The skirt beside a toy tank's track needs a rear panel on the 8 mm brick grid. Datum: middle of a 48 x 48 mm field; X forward, Y up, Z outward from the panel's foot.

- It hangs on two studs, 4.84 mm across, at (−4, 12) and (20, −20).
- Outside, at z = 3.2, it carries a long cover on the studs at x = 4 to 20, y = ±4 and ±12, and a lamp at (−20, 20).
- The track rises to the rear: its outer face passes through (−11, −24) and (−24, −6). The panel stays inside that line, so that the track meets obstacles first.
- The other side of the tank uses the same piece, with X and Y exchanged in all these positions.
- Pressed on and pulled off by hand.
- 100,000 a year.

A full square would stand 13 mm behind the track at its lower edge and catch on every step. Cutting the corner at 45° solves that for both sides at once: the outline is symmetrical about its diagonal, so exchanging X and Y changes nothing and one mould is enough.

The cut takes 32 mm off each edge and keeps more than 7 mm inside the track. Ten stud places go and 26 stay, among them all that the cover, the lamp and the two carrying studs need.

Underneath, 15 tubes of 6.5 mm stand between groups of four places. The carrying stud at (20, −20) is held by a tube and two walls, the one at (−4, 12) by the tubes round it. Walls are 1.5 mm and the roof 1.1 mm thick.

ABS gives the lasting stud grip. A two-plate mould, parted at the foot and fed on a stud, makes the panel.

CAD program (CadQuery, mm):

```python
"""Cut corner plate. 6 x 6, with ten studs of the corner at -X, -Y cut off."""

import math
import cadquery as cq

PITCH = 8.0
PLATE = 3.2
PLAY = 0.1  # each side of an element stands back from the grid
SOCKET = 4.8  # nominal stud: the room between walls and tubes
CLUTCH = 0.04  # the stud is so much larger; it relies on the 0.02 that brick moulds are held to
STUD_D = SOCKET + CLUTCH
STUD_H = 1.8
STUD_EDGE = 0.2
STUD_CORE_D, STUD_CORE_H = 2.6, 1.6  # studs are cored from below
WALL = (PITCH - SOCKET) / 2 - PLAY
ROOF = 1.1
SOCKET_H = PLATE - ROOF  # so deep the socket has no draft
TUBE_D = PITCH * math.sqrt(2) - SOCKET
TUBE_BORE = 4.6
DRAFT = 0.6  # degrees
TAPER = math.tan(math.radians(DRAFT))


def cells(nx, ny, without=()):
    """The stud places of an element."""
    return [(PITCH * (i - (nx - 1) / 2), PITCH * (j - (ny - 1) / 2)) for i in range(nx) for j in range(ny) if (i, j) not in without]


def stud():
    return cq.Workplane("XY").circle(STUD_D / 2).extrude(STUD_H).faces(">Z").chamfer(STUD_EDGE)


def column(d, bore, depth, taper=TAPER):
    """A drafted tube under the roof; it has its size where a stud's end meets it."""
    foot, lean = d - 2 * taper * (STUD_H - STUD_EDGE), 2 * taper * depth
    return (
        cq.Workplane("XZ")
        .polyline([(bore / 2, 0), (foot / 2, 0), ((foot + lean) / 2, depth), ((bore - lean) / 2, depth)])
        .close()
        .revolve(360, (0, 0), (0, 1))
    )


def grips(spots):
    """Where tubes stand, amid four studs."""
    half = PITCH / 2
    return [(x + half, y + half) for x, y in spots if {(x + PITCH, y), (x, y + PITCH), (x + PITCH, y + PITCH)} <= set(spots)]


def placed(shape, places, z=0):
    """Copies of the shape at all places, at height z."""
    return (
        cq.Workplane("XY", origin=(0, 0, z))
        .pushPoints(places)
        .eachpoint(lambda loc: shape.moved(loc), useLocalCoordinates=True)
    )


half, cut = 3 * PITCH - PLAY, 4 * PITCH
spots = cells(6, 6, without=[(i, j) for i in range(4) for j in range(4 - i)])
plan = [(-half, half), (-half, cut - half), (cut - half, -half), (half, -half), (half, half)]

body = cq.Workplane("XY").polyline(plan).close().extrude(PLATE, taper=DRAFT)

# The hollow under the plate, in which walls and tubes grip the studs below
room = cq.Workplane("XY").polyline(plan).close().offset2D(-WALL, "intersection").extrude(SOCKET_H)
room = room.cut(placed(column(TUBE_D, TUBE_BORE, SOCKET_H).val(), grips(spots)))

core = cq.Solid.makeCone(STUD_CORE_D / 2, STUD_CORE_D / 2 - STUD_EDGE, STUD_CORE_H)

result = (
    body.cut(room)
    .union(placed(stud().val(), spots, PLATE))
    .cut(placed(core, spots, PLATE - ROOF))
)
```
